Students open a field robot's lid and free its battery many times a season, in the open and often without tools. One kind of screw should serve both places.

- Lid: eight screws pass a 6 mm hole and 4 mm of lid and spacer into M5 threads in aluminium, 9.5 mm deep, drilled 11.2 mm.
- Battery strap: four screws pass a 6.6 mm hole in a 3 mm strap into an M5 nut whose lower face lies 7 mm under the strap's top. Below the nut there is room.
- Some lid screws have a rail beside them: its side is 11 mm from the screw's axis, and its underside 25 mm above the lid.
- Tightened by hand, 1.5 N m at most.
- Rain, mud and fertiliser dust.
- 36 a year.

Thirty-six a year suit a lathe, and stainless 303 turns well and needs no coating that fingers would wear off. The whole screw is one turned piece.

The shank is 11.5 mm long. Under the lid 7.5 mm of it enters the aluminium, one and a half diameters, and stays clear of the thread's end. In the battery strap it passes right through the nut.

The head is 17 mm across and 11 mm high, on a neck 13 mm across and 7 mm high, so that fingers reach under it. In all it stands 18 mm high, below the rail at 25 mm. Chamfers of 1.5 mm take off the sharp edges. On a smooth rim wet or muddy fingers would slip, so the 8 mm between the chamfers has a straight knurl of 1 mm pitch, 0.4 mm deep and 17 mm across when finished. Its grooves lie along the axis, across the pull of fingers that turn the screw, and run out in the chamfers.

A relief 2 mm wide and 3.8 mm across gives the threading tool room to run out under the shoulder. It is the weakest section: 1.5 N m gives about 1,500 N of pull, or 1,500 / 11.3 = 130 MPa. Up to half of the torque also twists it, the rest being friction under the shoulder: 16 x 750 / (π x 3.8³) = 70 MPa. Together that is √(130² + 3 x 70²), about 180 MPa, which the steel bears, though narrowly if it is soft: annealed 303 yields at 190 MPa or more.

The part in CadQuery (millimetres):

```python
"""Lid screw."""

import cadquery as cq

KNOB_D, KNOB_H, KNOB_NECK_D, KNOB_NECK_H, KNOB_SHANK, KNOB_CHAMFER = 17, 11, 13, 7, 11.5, 1.5  # lid screws, with knurled heads
KNOB_RELIEF_D, KNOB_RELIEF_W = 3.8, 2
KNOB_GROOVES, KNOB_GROOVE_DEPTH = 53, 0.4  # straight knurl, 1 mm pitch


def make_lid_screw():
    head, neck, top, c = KNOB_D / 2, KNOB_NECK_D / 2, KNOB_NECK_H + KNOB_H, KNOB_CHAMFER
    shank = [(0, -KNOB_SHANK), (1.9, -KNOB_SHANK), (2.5, 0.6 - KNOB_SHANK), (2.5, -KNOB_RELIEF_W), (KNOB_RELIEF_D / 2, -KNOB_RELIEF_W), (KNOB_RELIEF_D / 2, 0)]  # M5
    knob = (
        cq.Workplane("XZ")
        .polyline([*shank, (neck, 0), (neck, KNOB_NECK_H), (head - c, KNOB_NECK_H), (head, KNOB_NECK_H + c), (head, top - c), (head - c, top), (0, top)])
        .close()
        .revolve(360, (0, 0, 0), (0, 1, 0))
    )
    grooves = (
        cq.Workplane("XY", origin=(0, 0, KNOB_NECK_H))
        .polarArray(head, 180 / KNOB_GROOVES, 360, KNOB_GROOVES)
        .polygon(4, 2 * KNOB_GROOVE_DEPTH)  # a square on its corner cuts a 90 degree groove
        .extrude(KNOB_H)
    )
    return knob.cut(grooves)


result = make_lid_screw()
```
